Brackets of 1 mm steel are bent down over this block, cut off and slid away. Inside they are 56 mm wide with 2 mm bend radii; they are 38 long. 12 blocks a year.

Origin: on the shoe, strip centre line, below the 90 degree bend; x right, y rearward. Strip arrives from the right at z = 60. The die block ends at x = 73. Pre-bending is at x = 50. Punches, 40 mm long, pass 29 mm from the centre line. Bending and parting load: 35 kN.

A 12.9 mm pilot enters at x = 0. A 25 mm sprung lifter works at x = 27; its 28 mm foot stops at z = 33.5. A parting insert, 24 x 38 mm, presses in at x = -25, full height. The parted bracket, centred at x = -50, must slide into the shoe's window, which starts at x = -79.

Shoe threads, M10: x = 56, -64. Dowels, 10 mm: (46,18), (-48,-14).

The legs wipe down its sides at every stroke, so the block is D2 at 58 HRC: milled, hardened, ground on the sides, then wire-eroded for the insert's seat and the narrow end. It is 150 mm long, 56 wide and 60 high, with 2 mm radii on the upper edges to form the bends.

Past the 90 degree bend it narrows to 50 mm. The flat inside the bracket's web is 56 - 2 x 2 = 52 mm, so the bracket lies flat there and doesn't ride on its bends. An 11 mm radius at the step keeps full width to x = -21, beyond the bracket's edge at -19.

At x = -39 the top turns down at 35 degrees. The parted bracket's centre is 11 mm past that edge, so it tips and slides off the end, which is 32 mm high.

The insert's seat leaves 6 mm walls in the narrow part. The screws' seats lie 35 mm below the strip face, which keeps the left head under the slope.

The model, in CadQuery:

```python
"""Anvil. Here x = 0 is the middle of the shoe; the brief's x = 0 lies at X_BEND = -135."""

from math import radians, tan
import cadquery as cq


CLEAR = {6: 6.6, 8: 9, 10: 11}
CBORE = {6: 11, 8: 15, 10: 18}
PITCH = 50
GAP = 12
CARRIER = 20
X_PIERCE = 115
X_BEND, X_PART = (X_PIERCE - n * PITCH for n in (5, 5.5))
CENTRE_D = 13  # the bracket's centre hole takes the pilots
CUT_GAP = 0.06
PUNCH_R = 1
ANVIL_W = 56
BEND_R = 2
PILOT_HOLE = CENTRE_D + 2 * CUT_GAP
OVERLAP = 2
DIE_BACKING_T = 18
DIE_T = 42
FACE_H = DIE_BACKING_T + DIE_T
FOOT_T = 4
INSERT_WALL = 6
ANVIL_SEAT = (GAP + 2 * INSERT_WALL, CARRIER + 2 * (OVERLAP + PUNCH_R + INSERT_WALL))
ANVIL_X, SLOPE_X, SLOPE, SLOPE_W, FLANK_R = (-214, -64), -174, 35, 50, 11
ANVIL_SCREWS, ANVIL_DOWELS, ANVIL_SINK = [(-79, 0), (-199, 0)], [(-89, 18), (-183, -14)], 35
LIFT = 5
LIFTER_DIP = 0.5
FOOT_ROOM = 4
LIFTER_SPRING = dict(wire=1.5, outer=16, active_coils=5, free_length=38, fitted_length=25)
LIFTER_SINK = LIFTER_SPRING["fitted_length"] + FOOT_T + LIFT - DIE_BACKING_T
STRIP_LIFTER = (X_BEND + 27, 0)
STRIP_LIFTER_D = 25
STRIP_LIFTER_SINK = LIFTER_SINK - LIFTER_DIP


def slope_height(x):
    return FACE_H - (SLOPE_X - x) * tan(radians(SLOPE))


flank_start = ANVIL_X[0] - 2 * FLANK_R
flank_end = X_PART + GAP / 2 + 1
flank = (
    cq.Workplane("XY", origin=(flank_start, SLOPE_W / 2, 0))
    .box(flank_end - flank_start, ANVIL_W - SLOPE_W / 2, FACE_H, centered=False)
    .edges("|Z").fillet(FLANK_R)
)

slope = (
    cq.Workplane("XZ")
    .polyline([(ANVIL_X[0], slope_height(ANVIL_X[0])), (SLOPE_X, FACE_H), (ANVIL_X[0], FACE_H)])
    .close()
    .extrude(ANVIL_W, both=True)
)

# The lifter's foot stops on the shoulder.
lifter_foot = (
    cq.Workplane("XY")
    .center(*STRIP_LIFTER)
    .circle((STRIP_LIFTER_D + FOOT_ROOM) / 2)
    .extrude(DIE_BACKING_T + STRIP_LIFTER_SINK)
)

seat = (
    cq.Workplane("XY")
    .center(X_PART, 0)
    .rect(*ANVIL_SEAT)
    .extrude(FACE_H)
    .edges("|Z").fillet(PUNCH_R)
)

result = (
    cq.Workplane("XY", origin=(ANVIL_X[0], -ANVIL_W / 2, 0))
    .box(ANVIL_X[1] - ANVIL_X[0], ANVIL_W, FACE_H, centered=False)
    .edges("|X and >Z").fillet(BEND_R)
    .cut(flank)
    .cut(flank.mirror("XZ"))
    .cut(slope)
    .copyWorkplane(cq.Workplane("XY", origin=(0, 0, FACE_H)))
    .pushPoints(ANVIL_SCREWS).cboreHole(CLEAR[10], CBORE[10], ANVIL_SINK)
    .pushPoints(ANVIL_DOWELS).hole(10)
    .pushPoints([(X_BEND, 0)]).hole(PILOT_HOLE)
    .pushPoints([STRIP_LIFTER]).hole(STRIP_LIFTER_D)
    .cut(lifter_foot)
    .cut(seat)
)
```
